This part closes the front bay of a tracked robot's hull and carries its slewing arm; 50 are needed a year. Measured from the arm's upright axis, the bay runs from 200 mm behind to 76 mm ahead and is 312 mm wide, with a foam gasket on its rim. M4 threads wait at 162.5 mm to each side, at −202, −171, −114, −51, +12 and +62 mm, and 90 mm ahead at 0 and ±110 mm. A 60 × 90 × 13 crossed roller bearing sits on the axis under a Ø114 ring, 7 mm thick, with eight M4 screws on Ø100. The arm's foot turns 25 mm above the rim, and its shaft, Ø70 just under the bearing, goes down into the bay. The tracks run from 170 mm out on each side, with their inner teeth 20 mm above the rim. A worm drive hangs 82.7 mm behind the axis on three M5 screws, 22 mm apart, and two Ø6 dowels at ±33 mm. A camera on a hollow M12 × 1 stud, which lets its lead into the bay, stands 62 mm ahead and 138 mm to the right. Below, also on the right, hang an encoder reader (two M3 at 50.5 mm, ±10 mm) and a cable guard (two M4 at 63 mm, ±12 mm). The arm tilts the bearing with up to 370 N·m, outdoors and under hosing.

The bearing sets the thickness: 13 mm for its seat and 4 mm for the lip under its outer ring make 17 mm. I mill it from 6061 plate on both faces, since one piece then holds the bearing seat, the dowel holes and the sealing face in line.

A solid plate would be needlessly heavy, so pockets from below leave a 3 mm skin and 8 mm ribs. A boss 116 mm across stays round the bearing, wider on the right for reader and guard, and a pad over the worm drive. The edge stays flat and unbroken for the gasket. The sides run straight, 336 mm apart, so the deck drops between the tracks, which stand 340 mm apart, with 2 mm to spare on each side. Lugs that reach 7 mm out under the teeth, to catch a run that sags, would make it 350 mm wide, 10 mm too much, and the deck would have to go on before the tracks. A tension roller in each track takes up the sag instead.

At 370 N·m the worst of the eight ring screws sees 4 × 370 / (8 × 0.1) = 1,850 N, which an M4 holds. Their holes have 10.5 mm of thread, of which the screws fill 9 mm. The fifteen rim screws are sunk 7 mm, with 10 mm of metal under their heads. The worm drive's threads and dowel holes are blind, so they open no way for water. The camera's thread goes right through for its lead, so its stud is screwed in with sealant. The pockets' corners have 8.5 mm radii, for a stout cutter.

The model, in build123d:

```python
"""Front deck. x runs forward and z up from the robot's rear axle, y to the left; the arm's axis is at x = 588, the hull's rim at z = 47."""

from collections import namedtuple
from functools import cache
from math import asin, cos, degrees, pi, radians, sin, tan
from build123d import *

PITCH = {2: 0.4, 3: 0.5, 4: 0.7, 5: 0.8, 6: 1, 8: 1.25, 12: 1}
TAP_DRILL = {2: 1.6, 3: 2.5, 4: 3.3, 5: 4.2, 6: 5, 8: 6.8, 12: 11}
CLEAR = {2: 2.4, 3: 3.4, 4: 4.5, 5: 5.5, 6: 6.6, 8: 9}
COUNTERBORE = {3: 6, 4: 7.5, 5: 9.5}
LEAD_IN = 0.5
BELT_PITCH = 30
WHEEL_TEETH = 16
TRACK_PITCHES = 58
WHEELBASE = (TRACK_PITCHES - WHEEL_TEETH) // 2 * BELT_PITCH
HULL_IN, FRAME_T = 156, 12
FRAME_OUT = HULL_IN + FRAME_T
DECK = 47
NOSE, NOSE_R = (WHEELBASE, -2), 51
FRAME_RIM = 6
BOW = NOSE[0] + NOSE_R + FRAME_RIM
FRONT_RIBS = (386, 417, 474, 508)
BULKHEAD_X, BULKHEAD_T = (48, 280, 380), 16
BEAM_X = 664
END_REBATE = 5
END_SCREWS = (-110, 0, 110)
LID_Y = 162.5
LID_GAP = 1
FRONT_DECK_Z, DECK_SCREWS = 64, (*FRONT_RIBS[:3], 537, 600, 650)
DECK_SKIN, DECK_RIB, DECK_BOSS = 3, 8, 58
STUD = 12
DECK_CAMERA = (650, -138)
READER_HOLES = (13, 10)
TURRET_X, TURRET_BEARING, TURRET_SEAL = 588, (60, 90, 13), (70, 80, 5)
TURRET_RETAINER_PCD = 100
TURRET_RING = (74, 8)
Worm = namedtuple("Worm", "module d length teeth width bore rim")
TURRET_WORM = Worm(2, 22, 32, 50, 14, 32, 106)
WORM_POST = (32, 40)
WORM_BACK = (-28, -15)
WORM_SCREWS = (-22, 0, 22)
WORM_DOWELS, WORM_DOWEL, WORM_DOWEL_IN = (-33, 33), (6, 40), 9
GUARD_LEGS = (12, -63)
GUARD_PAD = 70
DOWN = (Align.CENTER, Align.CENTER, Align.MAX)
CUT = Mode.SUBTRACT
X, Y, Z = Vector(1, 0, 0), Vector(0, 1, 0), Vector(0, 0, 1)


def polar(r, angle):
    return r * cos(radians(angle)), r * sin(radians(angle))


def bolt_circle(pcd, count, start=0):
    return [polar(pcd / 2, start + 360 * k / count) for k in range(count)]


def on(way, level, points):
    """Places on the face at that level that looks along way. The points are (y, z), (x, z) or (x, y)."""
    k = [abs(c) for c in way].index(1)
    return [Plane(origin=(*p[:k], level, *p[k:]), z_dir=way).location for p in points]


def outline(*points):
    """A polygon (u, v); a third number rounds that corner."""
    bends = []
    for k, (u, v, *radius) in enumerate(points):
        here, r = Vector(u, v), sum(radius)
        back, ahead = ((Vector(*points[(k + step) % len(points)][:2]) - here).normalized() for step in (-1, 1))
        half = radians(back.get_angle(ahead)) / 2
        bends.append([here + back * r / tan(half), here + (back + ahead).normalized() * r * (1 / sin(half) - 1), here + ahead * r / tan(half)] if r else [here])
    with BuildSketch() as shape:
        with BuildLine():
            for bend, following in zip(bends, bends[1:] + bends[:1]):
                if len(bend) == 3:
                    ThreePointArc(*bend)
                Line(bend[-1], following[0])
        make_face()
    return shape.sketch


def prism(sketch, axis, start, end, mode=Mode.ADD):
    """Extrudes a sketch along X, Y or Z; it is drawn in (y, z), (x, z) or (x, y)."""
    plane = Plane.YZ if axis is X else Plane.XZ if axis is Y else Plane.XY
    extrude(Pos(axis * min(start, end)) * (plane * sketch), amount=abs(end - start), dir=axis, mode=mode)


def drilled(places, d, depth):
    with Locations(*places):
        Cylinder(d / 2, depth, align=DOWN, mode=CUT)


def tapped(places, m, depth, through=False):
    drilled(places, m, depth)
    if not through:
        drilled(places, TAP_DRILL[m], depth + 2.5 * PITCH[m])


def counterbored(places, m, depth, seat):
    drilled(places, CLEAR[m], depth)
    drilled(places, COUNTERBORE[m], seat)


def bored(places, d, depth):
    """A seat with its lead-in."""
    drilled(places, d, depth)
    with Locations(*places):
        Cone(d / 2, d / 2 + LEAD_IN, LEAD_IN, align=DOWN, mode=CUT)


def lead_angle(worm):
    return degrees(asin(worm.module / worm.d))


def worm_lead(worm):
    return pi * worm.module / cos(radians(lead_angle(worm)))


def wheel_radius(worm):
    return worm_lead(worm) * worm.teeth / (2 * pi)


def worm_centres(worm):
    return worm.d / 2 + wheel_radius(worm)


TURRET_WORM_X = TURRET_X - worm_centres(TURRET_WORM)
STERN = BULKHEAD_X[0] - BULKHEAD_T / 2
GASKET_X = (STERN + BULKHEAD_T - END_REBATE, BEAM_X + END_REBATE)
BEAM_SCREW_X = (GASKET_X[1] + BOW) / 2


def both_sides(xs):
    return [(x, side * LID_Y) for x in xs for side in (-1, 1)]


DECK_HOLES = both_sides(DECK_SCREWS) + [(BEAM_SCREW_X, y) for y in END_SCREWS]
BAYS = [(x0 + BULKHEAD_T / 2, x1 - BULKHEAD_T / 2) for x0, x1 in zip(BULKHEAD_X, (*BULKHEAD_X[1:], BEAM_X + BULKHEAD_T / 2))]
TURRET_SEAT = FRONT_DECK_Z - TURRET_BEARING[2]
TURRET_RETAINER_HOLES = bolt_circle(TURRET_RETAINER_PCD, 8, 22.5)
TURRET_READER_Y = TURRET_RING[0] / 2 + 0.5
DECK_WORM_SCREWS, DECK_WORM_DOWELS = ([(TURRET_WORM_X + sum(WORM_BACK) / 2, y) for y in row] for row in (WORM_SCREWS, WORM_DOWELS))
DECK_SCREW_SEAT = 57
GUARD_SCREWS = [(side * GUARD_LEGS[0], GUARD_LEGS[1]) for side in (-1, 1)]


def deck_pockets(side):
    """They leave a boss round the turret, a pad for its worm bracket, and on the right those for the camera and the cable guard."""
    r, inner, rib, boss, skew = 8.5, HULL_IN - 4, DECK_RIB / 2, DECK_BOSS, DECK_BOSS * tan(radians(22.5))
    back, pad, end, edge = TURRET_WORM_X + WORM_BACK[0] - rib, WORM_POST[1] + rib, DECK_CAMERA[0] - STUD, -DECK_CAMERA[1] - STUD
    flank = boss if side > 0 else GUARD_PAD
    front = [(BEAM_X, inner, r)] if side > 0 else [(BEAM_X, edge, r), (end, edge, r), (end, inner, r)]
    pockets = [[(BAYS[2][0] + 6, rib, r), (back - DECK_RIB, rib, r), (back - DECK_RIB, inner, r), (BAYS[2][0] + 6, inner, r)],
               [(back, pad, r), (TURRET_X - skew - boss + pad, pad, r), (TURRET_X - skew, flank, r), (TURRET_X - rib, flank, r), (TURRET_X - rib, inner, r), (back, inner, r)],
               [(TURRET_X + rib, flank, r), (TURRET_X + skew, flank, r), (TURRET_X + boss, skew, r), (TURRET_X + boss, rib, r), (BEAM_X, rib, r), *front, (TURRET_X + rib, inner, r)]]
    return [outline(*[(x, side * y, r) for x, y, r in pocket]) for pocket in pockets]


@cache
def make_front_deck():
    edge = [(BULKHEAD_X[2] + LID_GAP / 2, FRAME_OUT, 2), (BOW, FRAME_OUT, 4)]  # straight, to drop between the tracks
    with BuildPart() as deck:
        prism(outline(*edge, *[(x, -y, r) for x, y, r in edge[::-1]]), Z, DECK, FRONT_DECK_Z)
        chamfer(deck.edges().group_by(Axis.Z)[-1], 1)
        prism(Sketch(deck_pockets(-1) + deck_pockets(1)), Z, DECK, FRONT_DECK_Z - DECK_SKIN, CUT)
        bored(on(Z, FRONT_DECK_Z, [(TURRET_X, 0)]), TURRET_BEARING[1], TURRET_BEARING[2])
        drilled(on(Z, TURRET_SEAT, [(TURRET_X, 0)]), TURRET_SEAL[1], TURRET_SEAT - DECK)
        tapped(on(Z, FRONT_DECK_Z, [(TURRET_X + u, v) for u, v in TURRET_RETAINER_HOLES]), 4, 10.5)
        counterbored(on(Z, FRONT_DECK_Z, DECK_HOLES), 4, FRONT_DECK_Z - DECK, FRONT_DECK_Z - DECK_SCREW_SEAT)
        tapped(on(Z, FRONT_DECK_Z, [DECK_CAMERA]), STUD, FRONT_DECK_Z - DECK, through=True)
        tapped(on(-Z, DECK, DECK_WORM_SCREWS), 5, 11.5)
        drilled(on(-Z, DECK, DECK_WORM_DOWELS), WORM_DOWEL[0], WORM_DOWEL_IN + 2)
        tapped(on(-Z, DECK, [(TURRET_X + side * READER_HOLES[1], -TURRET_READER_Y - READER_HOLES[0]) for side in (-1, 1)]), 3, 6)
        tapped(on(-Z, DECK, [(TURRET_X + u, v) for u, v in GUARD_SCREWS]), 4, 8.5)
    return deck.part


result = make_front_deck()
```
